Four leaning struts hold a quadcopter's body above its two skids. Design one; all four are alike, 1,200 a year in all.

Measure along the strut from the skid's axis. The strut stands on a stop at 20 mm, in a clamp bored 20 mm that ends at 42 mm. At the top it slides into a pinch socket bored 20.15 mm, which begins at 335.4 mm and has its seat at 385.4 mm. On two of the four a ring with a 20.1 mm bore is bonded just below that socket.

The strut leans 19° from the vertical. In the worst landing the ground pushes up with 315 N at the skid, and the skid is free to slide outward. Wet grass, salt and stones are normal. Keep it light.

Both clamps ask for a round, even 20 mm outside, so this is a length of drawn tube, sawn to 365.4 mm to fill the distance between the seats. It has no holes: the clamps grip it from outside, and nothing weakens it at the socket's mouth, where it bends most.

There the lever is 335.4 x sin 19° = 109 mm, and 315 N gives 34 N m. A 20 x 1 mm tube has a section modulus of 270 mm³, so the stress is 127 MPa, plus about 5 from the push along the strut. 7075-T6 yields at more than three times that, which leaves a reserve for knocks and dents.

The tube is anodised against wet and salt. The 0.15 mm of play in the socket lets it slide up to its seat before the pinch screw is tightened.

The part in FreeCAD (millimetres):

```python
"""Strut."""

import math

import FreeCAD as App
import Part
from FreeCAD import Vector

ARM_Z = 423
WALL = 2
DECK_GAP, DECK_T = 45, 1.5
DECK = DECK_GAP / 2 + DECK_T
FOAM_D = 35
LEG_LEAN = 19
STRUT_D = 20
STRUT_FROM = 20
ROOF_Z = ARM_Z - DECK - WALL
LEG_L = (ROOF_Z - FOAM_D / 2) / math.cos(math.radians(LEG_LEAN))
LEG_SEAT = 16


def plain_tube(d, wall, length, start=0):
    base = Vector(0, 0, start)
    outer = Part.makeCylinder(d / 2, length, base)
    inner = Part.makeCylinder(d / 2 - wall, length, base)
    return outer.cut(inner)


STRUT = (STRUT_D, 1, round(LEG_L - LEG_SEAT - STRUT_FROM, 1), STRUT_FROM)

result = plain_tube(*STRUT)
Part.show(result)
```
